Where the air tube enters a digit of an exercise glove, this part anchors the bellows to the cloth. Five are used in a glove, 100,000 a year. x = 0 lies 3 mm from the rear end of the bellows' first neck, and x runs toward the fingertip; the axis is 15 mm above the cloth.

- Neck: soft PVC, 11 mm across, from x = −3 to 4.5. Inside it, up to x = 3, sits the air fitting's hard spigot, 9.95 mm across.
- A rigid collar on the air fitting, 12.6 mm across, from x = −4.5 to −3.
- Behind it a 5 mm stem, then a 5 mm tube, both on the axis.
- All of these go in together from one side, by hand, and can come out again.
- The bellows pushes back along the axis with 20 N and pulls forward with 11 N.
- The cloth can't take a hard plate underneath here. On a finger it is a strip 17 mm wide, which ends behind x = 0 in a half-round of 8.5 mm radius and lies there on the hand's cloth.
- The tube covers a barb from x = −6.5 to −13.5, and must not kink at the barb's end.

The axial load goes through the collar, so I give the collar a slot of its own, 1.8 mm wide between solid walls, and leave the soft neck to be held only sideways. The neck's seat is 11.1 mm, behind a 9.7 mm throat that it snaps through. The spigot in the neck is wider than that, so the catches must spring too, by up to 0.65 mm each. Everything opens to one flat side, so one core forms the slots, and a pin the neck's seat. At this volume that means an injection-moulded part; nylon is tough enough for the thin catches.

With no plate allowed under the cloth, the foot is sewn on. An eye of 8 x 5.5 mm runs through it and leaves a 1.5 mm bar for the thread to wrap. The foot is 11 mm long, to resist the tipping moment of 20 N × 15 mm = 0.3 N m. Its rear corners reach up to 1 mm past the round end of a finger's strip, so the rear stitches must go through the hand's cloth too.

A tail runs back to x = −14, just past the barb's end. A 5.3 mm notch in its end wall keeps the tube straight there.

The model, in build123d:

```python
"""Base clip."""

from build123d import *

DRAFT, CORE_DRAFT = 1, 0.6
NECK_D = 11
LAP = 3  # the bellows' neck begins so far behind x = 0
CLIP_W = 8
CLIP_H = 15
CLIP_R = 10
CLIP_WALL = 1.5
FOOT_W = 13
SEAT_D = NECK_D + 0.1
OPEN_SIDE = 6
CATCH = 0.7
BASE_TAIL, BASE_FOOT, BASE_BELLY = 14, 7, 5
COLLAR_D = 12.6
COLLAR_T = 1.5
TUBE_D = 5


def drafted(view, plane, depth, draft=DRAFT):
    """A view raised from a plane by depth (lowered, if that is negative), with draft."""
    block = Compound([Solid.extrude_taper(face, (0, 0, abs(depth)), draft) for face in view.faces()])
    return plane.location * (block if depth > 0 else block.mirror(Plane.XY))


def arch(inset=0):
    """A clip seen along the bellows: round on top, drawn in toward the foot."""
    with BuildSketch() as outline:
        with BuildLine():
            top = ThreePointArc((CLIP_R - inset, 0), (0, CLIP_R - inset), (inset - CLIP_R, 0))
            Polyline(top @ 1, (inset - FOOT_W / 2, inset - CLIP_H), (FOOT_W / 2 - inset, inset - CLIP_H), top @ 0)
        make_face()
    return outline.sketch


def side_block(side_view):
    """The clip's outside: its side view, rounded by the arch, flat on the open side."""
    front_view = arch()
    with BuildPart() as block:
        add(drafted(side_view, Plane.XZ, CLIP_R + 1))
        mirror(about=Plane.XZ)
        extrude(Plane.YZ * front_view, 2 * BASE_TAIL, both=True, mode=Mode.INTERSECT)
        split(bisect_by=Plane.XZ.offset(-OPEN_SIDE), keep=Keep.TOP)
    return block.part


def side_pocket(side_view, floor):
    """A pocket from the open side down to y = floor."""
    return drafted(side_view, Plane.XZ.offset(-OPEN_SIDE), OPEN_SIDE - floor, CORE_DRAFT)


def side_notch(x0, x1, d, catch=0):
    """A round-bottomed notch across a wall, from the open side; with catch, its throat is narrower, behind a lead-in."""
    half = [(0, d / 2 - catch), (CLIP_R / 3, d / 2 - catch + 0.05), (CLIP_R, d / 2 + 0.2 + 2 * catch)]
    with BuildPart() as notch:
        with BuildSketch(Plane.YZ.offset(x0)):
            Circle(d / 2)
            Polygon(*[(y, -z) for y, z in half], *half[::-1], align=None)
        extrude(amount=x1 - x0)
    return notch.part


def base_view():
    with BuildSketch() as view:
        Polygon((CLIP_W / 2, -CLIP_H), (CLIP_W / 2, CLIP_R + 1), (-BASE_TAIL, CLIP_R + 1), (-BASE_TAIL, -BASE_BELLY), (-BASE_FOOT - 2, -BASE_BELLY - 3),
                (-BASE_FOOT, -CLIP_H), align=None)
    return view.sketch


block, low, collar = side_block(base_view()), COLLAR_D / 2 + 0.2, -LAP - COLLAR_T
room = lambda x0, x1, z0, z1: Pos(x0, z0) * Rectangle(x1 - x0, z1 - z0, align=Align.MIN)
cuts = [
    side_pocket(room(collar - 0.15, -LAP + 0.15, -low, low), -low),  # holds the fitting's collar
    side_pocket(room(-LAP + CLIP_WALL + 0.15, CLIP_W / 2 - CLIP_WALL, -low, low), -low),
    side_pocket(room(CLIP_WALL - BASE_TAIL, collar - CLIP_WALL, CLIP_WALL - BASE_BELLY, low), -CLIP_R - 1),  # window
    side_pocket(room(CLIP_WALL - BASE_FOOT, CLIP_W / 2 - CLIP_WALL, CLIP_WALL - CLIP_H, -low - CLIP_WALL), -CLIP_R - 1),  # the eye by which the foot is sewn on
    side_notch(-LAP, CLIP_W, SEAT_D, CATCH), side_notch(-BASE_TAIL - 1, collar, TUBE_D + 0.3),
]
with BuildPart() as clip:
    add(block)
    add(cuts, mode=Mode.SUBTRACT)

result = clip.part
```
